- Travels 11.3 mm along a hardened M4 x 0.7 screw and pulls a finger closed through a link.
- Datum: the screw's axis. Up is toward the link; forward is toward the finger.
- Link: 1.52 mm thick, on a 2 mm pin 5 mm above the axis. It needs 2.5 mm of free radius round the pin and pulls forward with up to 580 N.
- Guide: a trough 6.2 mm wide with its floor 3.1 mm below the axis. At the floor it widens to a slot 7.8 mm wide and 1.6 mm high. The nut drops in through a window at the front, 8.1 mm long and 7.8 mm wide with 1.6 mm corners. With the finger open, the slot's lips reach only to 0.8 mm ahead of the pin; with it closed, the trough's rear wall lies 2.26 mm behind the pin.
- With the finger open, a rubber hood stands over the front: from 2.07 mm ahead of the pin, nothing may rise more than 2.6 mm above the axis.
- There the screw's end lies 3.3 mm ahead of the pin and must stay covered.
- PTFE grease, some dust. 800 a year.

The link pulls 5 mm above the screw, so 580 N tips the nut with 2,900 N mm. A thread that took this would jam and wear. The nut therefore gets a foot, 7.7 mm wide and 1.56 mm high, that hooks into the guide's slot and carries the moment. With the finger open the lips hold only its rear 2.8 mm. There about 520 N, at a lever of 5.6 mm, press on 4 mm² with about 130 MPa, which hard bronze and the guide's 7075 aluminium bear.

Phosphor bronze runs well on hardened steel with grease. The block is milled; thread and pin hole are cut in a jig so that they stay square.

It is 8 mm long, for more than eleven turns of thread. With the finger open the screw fills only 5.3 mm of it: about seven turns, less the screw's chamfer, whose flanks bear 580 N at some 20 MPa. The rear half rises as a lug with a 1.7 mm slit for the link. The front half stops 2.5 mm above the axis: a low nose that slides under the hood and covers the screw's end.

The weak place is the lug's root, 2.5 mm below the pin. There 1,450 N mm on two cheeks of 2.2 by 4 mm, less their rounded corners, gives about 155 MPa, which hard bronze bears.

The part in build123d (millimetres):

```python
"""Drive nut. x points forward along the screw's axis, y up toward the link; the origin is at the nut's mid-length, 2 mm ahead of the pin."""

import math
from collections import namedtuple
from build123d import *

X = Vector(1, 0, 0)
Z = Vector(0, 0, 1)
Drilling = namedtuple("Drilling", "at way d depth kind end sink pitch", defaults=("drill", 0, 0, 0))
COARSE = {1.6: 0.35, 2: 0.4, 2.5: 0.45, 3: 0.5, 4: 0.7}
RUN = 0.04  # the foot's play in the height of the guide's slot, half of it under the sole
LEAD_IN = 0.3
SLIT = 1.7
DOWEL = 2
SCREW_D = 4
NUT_L, NUT_W, NUT_TOP, NUT_PIN, NUT_CORNER, NUT_FLOOR = 8, 6.1, 7, 5, 1.7, 2.5
NUT_LUG = Vector(-2, NUT_PIN)  # the pin sits at the back, so that the lug stays behind the rubber hood
TROUGH_FLOOR = -3.1
RAIL = 7.8
RAIL_H = 1.6


def half_section(*steps):
    """The section of a round piece about Z, from its corners (diameter, z)."""
    return Face(Wire.make_polygon([(d / 2, 0, z) for d, z in steps]))


def pitch_of(hole):
    return hole.pitch or COARSE[hole.d]


def pilot_of(hole):
    """Diameter and depth of the drill that goes ahead of a tap, reamer or boring head."""
    if hole.kind == "tap":
        return round(hole.d - pitch_of(hole), 2), hole.depth + 2 * pitch_of(hole) * bool(hole.end)
    if hole.kind == "ream":
        return round(hole.d - (0.1 if hole.d <= 3 else 0.2), 1), hole.depth + 0.55 * bool(hole.end)
    return hole.d - 0.5 * (hole.kind == "bore"), hole.depth


def drill(holes):
    """Cuts the holes into the part that is being built."""
    for hole in holes:
        mouth = [(hole.sink, 0), (hole.d, (hole.sink - hole.d) / 2)] if hole.sink else [(hole.d, 0)]
        d, depth = pilot_of(hole) if hole.end else (hole.d, hole.depth)
        ahead = [(d, hole.depth), (d, depth)] if depth > hole.depth else []
        point = d / 2 / math.tan(math.radians(hole.end / 2)) if 0 < hole.end < 180 else 0
        section = half_section((0, 0), *mouth, (hole.d, hole.depth), *ahead, (0, depth + point))
        add(Plane(hole.at, z_dir=hole.way) * Solid.revolve(section, 360, Axis.Z), mode=Mode.SUBTRACT)


def pin_hole(at, d, width, lead_in=True):
    """A reamed hole along Z through a piece of that width."""
    return Drilling(Vector(at) + Z * width / 2, -Z, d, width, "ream", sink=(d + LEAD_IN) * lead_in)


BACK = Plane.XZ  # the nut's outlines (x, z) seen from below; its normal is -y
NUT_THREAD = Drilling((NUT_L / 2, 0, 0), -X, SCREW_D, NUT_L, "tap", sink=SCREW_D + LEAD_IN)
NUT_HOLES, THUMB_NUT_HOLES = ([NUT_THREAD, pin_hole(at, DOWEL, NUT_W)] for at in (NUT_LUG, (0, NUT_PIN)))
NUT_SOLE, NUT_FOOT = TROUGH_FLOOR + RUN / 2, RAIL_H - RUN
holes = NUT_HOLES
nose = NUT_L / 2

with BuildPart() as part:
    for width, height in ((NUT_W, NUT_TOP - NUT_SOLE), (RAIL - 0.1, NUT_FOOT)):
        with BuildSketch(BACK.offset(-NUT_SOLE)):
            RectangleRounded(NUT_L, width, NUT_CORNER)
        extrude(amount=-height)
    with Locations((0, NUT_TOP)):
        Box(2 * NUT_L, 2 * (NUT_TOP - NUT_FLOOR), SLIT, mode=Mode.SUBTRACT)
    if nose:  # it slides out under the rubber hood, and sheathes the screw's tip
        with Locations((NUT_L / 2, NUT_TOP)):
            Box(2 * nose, 2 * (NUT_TOP - NUT_FLOOR), RAIL, mode=Mode.SUBTRACT)
    drill(holes)

result = part.part
```
